Twelve pulse chokes stand in a row, 170 mm apart, and push each other sideways at every flash. Their feet are held in a deck; design the piece that holds their tops together. Two a year.

Measure from each choke's axis and its top face. An M8 threaded rod comes up the axis and ends 22 mm above the top, and it needs a washer and nut, 8.4 mm together. Two dowels of 19.6 mm stand 6 mm proud, 30 mm to each side along the row. Terminals of 24 mm diameter stand 40 mm to each side across the row, at up to 10 kV.

The end chokes push outward with an estimated 6 kN for a few milliseconds, 150 mm above the deck and 70 mm below the top. The windings run warm.

By leverage the top takes 6 x 150 / 220 = 4.1 kN. A metal bar would sit in the chokes' field and between live terminals, so I use phenolic laminate, sawn from strip and drilled.

The strip is 2,000 x 40 x 10 mm. Its width leaves 8 mm to each terminal. Its thickness is more than the dowels' 6 mm, so they bear over their full height and don't stand out of it, and it still fits under the rod's end.

Dowel holes of 20 mm take the push, and 9 mm holes leave the rods free, so that they only clamp. At a dowel hole 20 x 10 mm of section remains: 4.1 kN / 200 mm2 = 20 MPa. Beyond the last hole 25 mm of material resists tearing out. Over the 6 mm that a dowel reaches in, that is 4.1 kN / (2 x 25 x 6 mm2) = 14 MPa, even if one dowel takes the whole push. Both are low for this laminate.

The model, in build123d:

```python
"""Coil tie. X runs along the row from its middle, halfway between two chokes; z = 0 is the chokes' top faces."""

from build123d import *

BOTH = (-1, 1)
ON = (Align.CENTER, Align.CENTER, Align.MIN)
CLEARANCE = {3: 3.4, 4: 4.5, 4.2: 4.8, 5: 5.5, 6: 6.6, 8: 9, 10: 11, 12: 13.5}  # ISO 273, medium
LAMPS = 12
BRANCH_SPACING = 170
COIL_TIE = (2000, 40, 10)
DOWEL_D = 20
DOWEL_X = 30
BRANCH_XS = [(k - (LAMPS - 1) / 2) * BRANCH_SPACING for k in range(LAMPS)]
DOWEL_XS = [x + s * DOWEL_X for x in BRANCH_XS for s in BOTH]

with BuildPart() as tie:
    Box(*COIL_TIE, align=ON)
    with GridLocations(BRANCH_SPACING, 1, LAMPS, 1):
        Hole(CLEARANCE[8] / 2)
    with Locations(*((x, 0) for x in DOWEL_XS)):
        Hole(DOWEL_D / 2)

result = tie.part
```
